Upper rear cover of a small indoor toy mouse on two wheels. Millimetres from nose (x), middle (y), floor (z).
- Carries a leaning palm, 100 N.
- Lower shell: outline 65 wide at x 80, tail at x 122; lip top z 18.8, set 1.08 inside the skin; 2.3 mm screws from below, joints at (36.3, ±23.3, 30) and (115.4, ±17.8, 17.5).
- Head: seam (x, z) 34.8/17.5, 31/40, 38.6/53; crown z 52.8; a tongue 13 wide reaches under the crown to x 43.5.
- Key guide: screws at (48.5, ±17.5) and (103, −16); joint z 41.1, in 5.15 cups.
- Wheels: 38 across, axle x 88.5, z 19, from |y| 28 outward.
- Keys, as top centre; outward/forward lean; length×width×skirt, skirts flaring 0.8°; end lugs stop under the shell:
62/0/56; 0/4°; 16.4×16×7.5
82.8/0/57; 0/1°; 16.4×16×7.5
102.8/0/55.8; 0/−9°; 15.4×16×11
63.3/±24.4/52.4; 25/4°; 18.2×14.4×9.5
87/−25/53.4; 25/−1°; 18.2×14.4×10
84.8/25/53.4; 25/−1°; 16.4×14.4×10
103.2/20.8/54; 23/−7°; 13.4×13×12.5
- 100,000 a year.

One piece has to give eight keys their windows, clear two wheels and take a palm. A moulded ABS shell with a 2 mm wall does this, and its arched crown helps to carry the 100 N into the lip below.

Each window follows its key's lean and leaves 0.2 mm a side beyond the skirt's flare. The leaning windows still draw upward: the core forms the walls that look down, the cavity those that look up. The three middle keys don't lean sideways, so the side walls of their windows would stand upright and have no draft; they open downward from the crown by 1°, 0.035 mm a side over the 2 mm wall.

The wheel openings have a radius of 20.9 mm, 1.9 mm clear of the tyre. A raised lip thickens their cut edge. The rim is rebated over the lower shell's lip with 0.15 mm play and leaves a shadow gap at the seam.

Screw bosses are 5 mm across with pilots of about 1.8 mm; the tail pair narrow to 4.5 mm below z = 18.8. The three inner ones end at z = 41.1 and locate the key guide in its cups. A slot at the neck shows the head's tongue as its floor. The neck groove and the ringed disc on each flank need a slide on each side. The groove is 0.6 mm deep, but the rebated rim thins to 0.88 mm at z = 18.8 as the skin draws in; that depth would leave only 0.28 mm there, too thin to fill and hold reliably. Below z = 19.8 the groove is therefore 0.3 mm deep, which leaves 0.58 mm.

CAD program (CadQuery, mm):

```python
"""Back shell."""

from math import comb, cos, pi, radians, sin, tan
import cadquery as cq

SEAM = 17.5
CROWN = 52.8
LENGTH = 122
HALF_WIDTH = 32.5
WALL, DRAFT, LEAST_DRAFT = 2.0, 1.0, 0.55
WAIST = (SEAM, 0, LENGTH, HALF_WIDTH, 80, 3.2, 3.2)
UPPER = (WAIST, (32, 0.8, 121.3, 31.9, 80, 3.2, 3.2), (51, 18, 119, 32.5, 80, 3.2, 3.2), (CROWN, 20, 104, 24.5, 80, 3.2, 3), (CROWN, 78, 88, 4, 83, 2, 2))
REVEAL, LIP_TOP, LIP_IN, LIP_PLAY = 0.4, SEAM + 1.3, 1.08, 0.15
HEAD_SEAM = ((34.8, SEAM), (32.2, 30), (31, 40), (33.6, 47), (38.6, 53))  # x, z
HEAD_GAP = 0.6
NECK_LINE, GROOVE, GROOVE_DEPTH, RIM_GROOVE_DEPTH = ((49.9, SEAM), (47, 33.5), (42.5, 50.4)), 0.9, 0.6, 0.3  # x, z
SLOT_BACK, SLOT_WIDTH = 41.4, 10.5
DISC_AT, DISC_D, DISC_BEVEL = (61.3, 33.3), 8, (0.9, 0.4)
AXLE_X = 88.5
WHEEL_R = 19
ARCH_R = 20.9
ARCH_LIP = ((19, 2), (21, 2.15), (22.6, 2.1), (24, 1.5), (25.4, 0.6), (26.8, 0.1), (28.4, -0.3))  # radius, and how far it stands off the flank
ARCH_SWELL = {30: 1.15, 45: 1.35, 60: 1.4, 75: 1.25, 90: 1.08}  # angle up from astern, share of the lip
KEYS = {
    "Times key": ((62, 0, 56), 0, 4, (16.4, 16), 7.5),
    "Clear key": ((82.8, 0, 57), 0, 1, (16.4, 16), 7.5),
    "Sound key": ((102.8, 0, 55.8), 0, -9, (15.4, 16), 11),
    "Plus key": ((63.3, -24.4, 52.4), 25, 4, (18.2, 14.4), 9.5),
    "Equals key": ((87, -25, 53.4), 25, -1, (18.2, 14.4), 10),
    "Reverse key": ((63.3, 24.4, 52.4), -25, 4, (18.2, 14.4), 9.5),
    "Left key": ((84.8, 25, 53.4), -25, -1, (16.4, 14.4), 10),
    "Right key": ((103.2, 20.8, 54), -23, -7, (13.4, 13), 12.5),
}
KEY_DRAFT = 0.8
KEY_PLAY = 0.2
WINDOW_R = 1.1
BOARD_SCREWS = ((48.5, -17.5), (48.5, 17.5), (103, -16))
GUIDE_TOP = 41.1
SHELL_SCREWS = {"neck": (36.3, 23.3, 30), "tail": (115.4, 17.8, SEAM)}  # x, y, height of the joint
PILOT = 1.8
BOSS_D = 5
SIDES = (-1, 1)


def blend(t):
    n = len(UPPER) - 1
    return [sum(comb(n, i) * t**i * (1 - t) ** (n - i) * row[k] for i, row in enumerate(UPPER)) for k in range(7)]


def skin_point(t, angle):
    z, nose, tail, half, widest, ahead, behind = blend(t)
    c, s = cos(angle), sin(angle)
    reach, n = (tail - widest, behind) if c > 0 else (widest - nose, ahead)
    k = (abs(c) ** n + abs(s) ** n) ** (-1 / n)
    return cq.Vector(widest + reach * c * k, half * s * k, z)


def skin_ring(t, out, level=False, count=44):
    """A closed curve round the body, out mm off the skin."""
    points = []
    for i in range(count):
        a = 2 * pi * i / count
        a += 0.2 * sin(2 * a) * (cos(a) < 0) * cos(a)
        along = skin_point(t, a + 1e-3) - skin_point(t, a - 1e-3)
        across = skin_point(t + 1e-3, a) - skin_point(t - 1e-3, a)
        points.append(skin_point(t, a) + along.cross(across).normalized() * out)
    if level:
        z = blend(t)[0] + (out if t == 1 else 0)
        points = [cq.Vector(p.x, p.y, z) for p in points]
    return cq.Wire.assembleEdges([cq.Edge.makeSpline(points, periodic=True, parameters=list(range(count + 1)))])


def skin(out=0.0):
    """The solid body above the seam, out mm larger; it runs a little past the seam."""
    start, steps = -0.04, 16
    return cq.Solid.makeLoft([skin_ring(start + (1 - start) * i / steps if i < steps else 1, out, i in (0, steps)) for i in range(steps + 1)])


def solve(f, low, high):
    for _ in range(40):
        mid = (low + high) / 2
        low, high = (mid, high) if f(mid) < 0 else (low, mid)
    return low


def outside(x, y, t):
    z, nose, tail, half, widest, ahead, behind = blend(t)
    reach, n = (tail - widest, behind) if x > widest else (widest - nose, ahead)
    return (abs(x - widest) / reach) ** n + (abs(y) / half) ** n - 1


def roof(x, y):
    """Height of the upper skin."""
    return blend(solve(lambda t: outside(x, y, t), 0, 1))[0]


def flank(x, z):
    """Half width of the skin."""
    t = solve(lambda t: blend(t)[0] - z, -0.1, 1)
    return solve(lambda y: outside(x, y, t), 0, HALF_WIDTH + 1)


def post(at, d, tip, root, draft=DRAFT):
    """An upright round post, or the pin for a hole: d across at the height tip, growing toward root."""
    grown = d / 2 + abs(root - tip) * tan(radians(draft))
    return cq.Solid.makeCone(d / 2, grown, abs(root - tip), cq.Vector(*at, tip), cq.Vector(0, 0, root - tip))


def pilot(at, floor, mouth):
    """The pin for a tapping screw's hole; it has its nominal size 4 mm down."""
    return post(at, PILOT - 2 * (abs(mouth - floor) - 4) * tan(radians(LEAST_DRAFT)), floor, mouth, LEAST_DRAFT)


def rectangle(length, width, radius=0):
    sketch = cq.Sketch().rect(length, width)
    return sketch.vertices().fillet(radius) if radius else sketch


def pad(at, size, tip, root, radius=0, draft=DRAFT):
    """The same with a rectangular section."""
    grow = abs(root - tip) * tan(radians(draft))
    small = rectangle(*size, radius)
    large = rectangle(size[0] + 2 * grow, size[1] + 2 * grow, radius + grow if radius else 0)
    return (
        cq.Workplane("XY", origin=(*at, tip))
        .placeSketch(small, large.moved(cq.Location((0, 0, root - tip))))
        .loft(ruled=True)
        .val()
    )


def slab(low, high):
    return cq.Workplane("XY", origin=(-40, -60, low)).box(200, 120, high - low, centered=False)


def waist_prism(inset, low, high):
    ring = skin_ring(0, -inset, True).translate(cq.Vector(0, 0, low - SEAM))
    return cq.Workplane(obj=cq.Solid.extrudeLinear(ring, [], cq.Vector(0, 0, high - low)))


def pair(x, y):
    return [(x, side * y) for side in SIDES]


def group(shapes):
    return cq.Workplane("XY").add(list(shapes))


def behind_head_seam(shift):
    """All that lies behind the seam between head and back."""
    points = [(x + shift, z) for x, z in HEAD_SEAM]
    return (
        cq.Workplane("XZ")
        .moveTo(*points[0])
        .spline(points[1:], includeCurrent=True)
        .lineTo(points[-1][0] + 1, 80)
        .lineTo(160, 80)
        .lineTo(160, 0)
        .lineTo(points[0][0], 0)
        .close()
        .extrude(70, both=True)
    )


def key_place(name):
    at, roll, pitch = KEYS[name][:3]
    return cq.Location(at) * cq.Location((0, 0, 0), (0, 1, 0), -pitch) * cq.Location((0, 0, 0), (1, 0, 0), roll)


def key_window(name):
    """It leans with its key. Without a sideways lean, its side walls open downward from the crown for draft; its ends have their lean."""
    at, roll, _, (length, width), skirt = KEYS[name]
    play = KEY_PLAY + skirt * tan(radians(KEY_DRAFT))
    plane = cq.Workplane(cq.Plane(key_place(name)))
    if roll:
        return plane.placeSketch(rectangle(length + 2 * play, width + 2 * play, WINDOW_R)).extrude(-skirt - 3.5).val()
    sections = []
    for depth in (0, skirt + 3.5):
        spread = (depth - at[2] + CROWN) * tan(radians(DRAFT))
        section = rectangle(length + 2 * play, width + 2 * (play + spread), WINDOW_R)
        sections.append(section.moved(cq.Location((0, 0, -depth))))
    return plane.placeSketch(*sections).loft(ruled=True).val()


def lip_section(side, angle, z, rise=1.0):
    """Across the lip of a wheel opening, along a ray from the point at the axle's x and the height z."""
    spots = [(AXLE_X + r * cos(radians(angle)), z + r * sin(radians(angle)), proud) for r, proud in ARCH_LIP]
    crest = [cq.Vector(x, side * (flank(x, h) + (proud + 0.3) * rise - 0.3), h) for x, h, proud in spots]
    back = [p - cq.Vector(0, side * 5, 0) for p in (crest[-1], crest[0])]
    corners = [crest[-1], *back, crest[0]]
    return cq.Wire.assembleEdges(
        [
            cq.Edge.makeSpline(crest, parameters=[r for r, _ in ARCH_LIP]),
            *[cq.Edge.makeLine(a, b) for a, b in zip(corners, corners[1:])],
        ]
    )


def upper_lip(side):
    """It stands a little further out over the back of the wheel."""
    return cq.Solid.makeLoft([lip_section(side, angle, SEAM - 0.5, ARCH_SWELL.get(angle, 1)) for angle in range(0, 181, 15)])


def arch(side):
    plane = cq.Plane((AXLE_X, side * 24, WHEEL_R), (side, 0, 0), (0, side, 0))
    return cq.Workplane(plane).circle(ARCH_R).extrude(30).val()


def back_grooves():
    """One groove runs over the neck; a ring outlines a disc on each flank."""
    start, middle, end = NECK_LINE
    neck = cq.Workplane("XZ").moveTo(*start).threePointArc(middle, end).offset2D(GROOVE / 2).extrude(40, both=True)
    upright = cq.Workplane("XZ").moveTo(end[0], end[1] + 2).rect(GROOVE - 0.02, 4).extrude(40, both=True)  # upright over the crown
    ring = (
        cq.Workplane("XZ")
        .moveTo(*DISC_AT)
        .circle(DISC_D / 2 + 0.7)
        .moveTo(*DISC_AT)
        .circle(DISC_D / 2)
        .extrude(40, both=True)
    )
    return (
        neck.union(upright)
        .union(ring)
        .cut(skin(-GROOVE_DEPTH))
        .cut(cq.Workplane(obj=skin(-RIM_GROOVE_DEPTH)).intersect(slab(0, LIP_TOP + 1)))  # shallower over the rebate, where the rim is thin
    )


def disc_bevel(side):
    """Breaks the rim of a side disc."""
    (x, z), (width, depth), r = DISC_AT, DISC_BEVEL, DISC_D / 2
    normal = (flank(x - 1, z) - flank(x + 1, z), 2 * side, flank(x, z - 1) - flank(x, z + 1))
    cutter = (
        cq.Workplane("XZ")
        .polyline([(r - 2 * width, depth), (r + width / 3, -depth * 4 / 3), (r + width / 3, depth)])
        .close()
        .revolve(360, (0, 0, 0), (0, 1, 0))
    )
    return cutter.val().moved(cq.Location(cq.Plane((x, side * flank(x, z), z), (1, 0, 0), normal)))


def make_back_shell():
    bosses = []
    for name in ("neck", "tail"):
        x, y, z = SHELL_SCREWS[name]
        bosses += [post(at, BOSS_D, z, 55, 0.6) for at in pair(x, y)]
    x, y, z = SHELL_SCREWS["neck"]
    bosses += [pad(at, (1.2, 8), z + 0.5, 55, draft=0.5) for at in pair(x, y + 5)]
    bosses += [post(at, BOSS_D, GUIDE_TOP, 55) for at in BOARD_SCREWS]
    fittings = group(bosses).combine().intersect(skin(-WALL / 2))

    rebate = waist_prism(LIP_IN - LIP_PLAY, 10, LIP_TOP).cut(
        group(post(at, BOSS_D - 0.6, 20, 9) for at in pair(*SHELL_SCREWS["tail"][:2]))
    )
    body = (
        cq.Workplane(obj=skin())
        .union(group(upper_lip(side) for side in SIDES))
        .cut(skin(-WALL))
        .intersect(behind_head_seam(HEAD_GAP / 2))
        .cut(slab(0, SEAM + REVEAL / 2))
        .union(fittings)
        .cut(rebate)
        .cut(group(arch(side) for side in SIDES))
        .cut(group(key_window(name) for name in KEYS))
        .cut(back_grooves())
        .cut(group(disc_bevel(side) for side in SIDES))
        .cut(group([pad((SLOT_BACK - 5, 0), (10, SLOT_WIDTH), 47, 56, 0.5)]))
    )
    for name, depth in (("neck", 12), ("tail", 10)):
        x, y, z = SHELL_SCREWS[name]
        body = body.cut(group(pilot(at, z + depth, z) for at in pair(x, y)))
    return body.cut(group(pilot(at, roof(*at) - 1.7, GUIDE_TOP) for at in BOARD_SCREWS))


result = make_back_shell()
```
